Wall between an oven's food space and its blower. Datum: chamber floor z 0, centre x 0; y back from this part's front face.
- Chamber walls at x ±152.5, roof at z 225, floor corners of 3 mm radius.
- Blower wheel behind: 88 mm inlet centred at z 112.5; front ring at y 4, blades at y 5. It draws air through this part and returns it over the top.
- Air leaves through a jet plate with 38 cm² of holes. This plate lies at z 185 to 188 and must stop against the front face.
- A sliding cooking plate also stops there, at z 18 to 36.
- Removable grease filter in front, on two M4 fixings at x ±62, z 112.5.
- With the filter off, the standard 12 mm test finger must not reach the blades.
- 250 °C, fat and microwaves; fat must not creep underneath.
- Yearly need: 1,500.

Blades only 5 mm behind the front face decide the openings. Thirteen slots, 4 mm wide at 6 mm pitch, stop the test finger near its tip. Together they pass 38 cm², the same as the jet plate, so the guard is no tighter than the jets.

The sheet is 1 mm 304, which stands the heat and welds to the chamber. It is laser-cut, with a 15 mm flange folded back at each side for the seam to the wall. The flanges start 4 mm above the floor, but the bends run on down and are cut to the floor's rounded corners. The lower edge then lies within 0.25 mm of the floor from wall to wall, and can be seam-welded against fat. A flat foot that ended at the bends, 2 mm short of each wall, would leave a hole in each floor corner, 2 mm wide and up to 2.8 mm high, through which fat would run.

The top edge is at z 194. That is 6 mm above the jet plate, enough for a sure stop, and it leaves 31 mm under the roof. Over the 305 mm width that is 95 cm², two and a half times the jets' area.

CAD program (FreeCAD, mm):

```python
"""Baffle, drawn in the oven's coordinates: the chamber floor is at z 230, this part's front face at y 306.5."""

import FreeCAD as App
import Part
from FreeCAD import Vector

SIDES = (1, -1)
THIN = 1
CAVITY_X, CAVITY_Z, BAFFLE_Y, ROOF = 152.5, 230, 306.5, 455
JET_Z = CAVITY_Z + 185
FLOOR_R = 3
FLOOR_CUT = 0.9  # two straight cuts meet this far in from wall and floor, just inside the rounded corner
BLOWER_Z = (CAVITY_Z + ROOF) / 2
INLET_D = 88
INLET_SLOT, INLET_PITCH = 4, 6  # keeps a fingertip from the wheel when the grease filter is off
FLANGE = 15
HEIGHT = JET_Z + 9 - CAVITY_Z


def block(x, y, z, at):
    """A box centred in x, with its low y and z sides at the given point."""
    return Part.makeBox(x, y, z, at - Vector(x / 2, 0, 0))


def round_front(box, radius):
    """Round the two upright edges at the low y side of a box."""
    front = box.BoundBox.YMin
    edges = []
    for edge in box.Edges:
        a, b = [v.Point for v in edge.Vertexes]
        if abs(a.z - b.z) > 1 and abs(a.y - front) < 0.001:
            edges.append(edge)
    return box.makeFillet(radius, edges)


def grille(d, width, pitch, origin):
    """A round opening with bars that keep fingers out."""
    count = int((d - 2 * width) / 2 / pitch)
    r = width / 2
    bars = []
    for z in range(-count * pitch, count * pitch + 1, pitch):
        length = int((d ** 2 - 4 * z ** 2) ** 0.5)
        x = length / 2 - r
        outline = [
            Part.LineSegment(Vector(-x, 0, -r), Vector(x, 0, -r)),
            Part.Arc(Vector(x, 0, -r), Vector(x + r, 0, 0), Vector(x, 0, r)),
            Part.LineSegment(Vector(x, 0, r), Vector(-x, 0, r)),
            Part.Arc(Vector(-x, 0, r), Vector(-x - r, 0, 0), Vector(-x, 0, -r)),
        ]
        slot = Part.Face(Part.Wire([curve.toShape() for curve in outline]))
        slot.translate(origin + Vector(0, -5, z))
        bars.append(slot.extrude(Vector(0, 10, 0)))
    return Part.makeCompound(bars)


# seam-welded to the floor, so that no fat runs under it; its top is the jet plate's stop
inside = round_front(
    block(2 * (CAVITY_X - THIN), FLANGE, HEIGHT, Vector(0, BAFFLE_Y + THIN, CAVITY_Z)), THIN
)
baffle = round_front(
    block(2 * CAVITY_X, FLANGE, HEIGHT, Vector(0, BAFFLE_Y, CAVITY_Z)), 2 * THIN
).cut(inside)

# the flanges stop above the floor's rounded corners; the bends run down, and are cut to within 0.25 of them
baffle = baffle.cut(block(2 * CAVITY_X, FLANGE, FLOOR_R + THIN, Vector(0, BAFFLE_Y + 3 * THIN, CAVITY_Z)))
reach = 2 * FLOOR_R - FLOOR_CUT
corner = [(-reach, -FLOOR_CUT), (-FLOOR_CUT, FLOOR_CUT), (FLOOR_CUT, reach), (FLOOR_CUT, -FLOOR_CUT)]
for s in SIDES:
    points = [Vector(s * (CAVITY_X + x), BAFFLE_Y - 8, CAVITY_Z + z) for x, z in corner]
    outline = Part.makePolygon(points + points[:1])
    baffle = baffle.cut(Part.Face(outline).extrude(Vector(0, 16, 0)))

baffle = baffle.cut(grille(INLET_D, INLET_SLOT, INLET_PITCH, Vector(0, BAFFLE_Y, BLOWER_Z)))

for s in SIDES:
    filter_hole = Part.makeCylinder(4 / 2, 16, Vector(s * 62, BAFFLE_Y + THIN - 8, BLOWER_Z), Vector(0, 1, 0))
    baffle = baffle.cut(filter_hole)

result = baffle.removeSplitter()
Part.show(result)
```
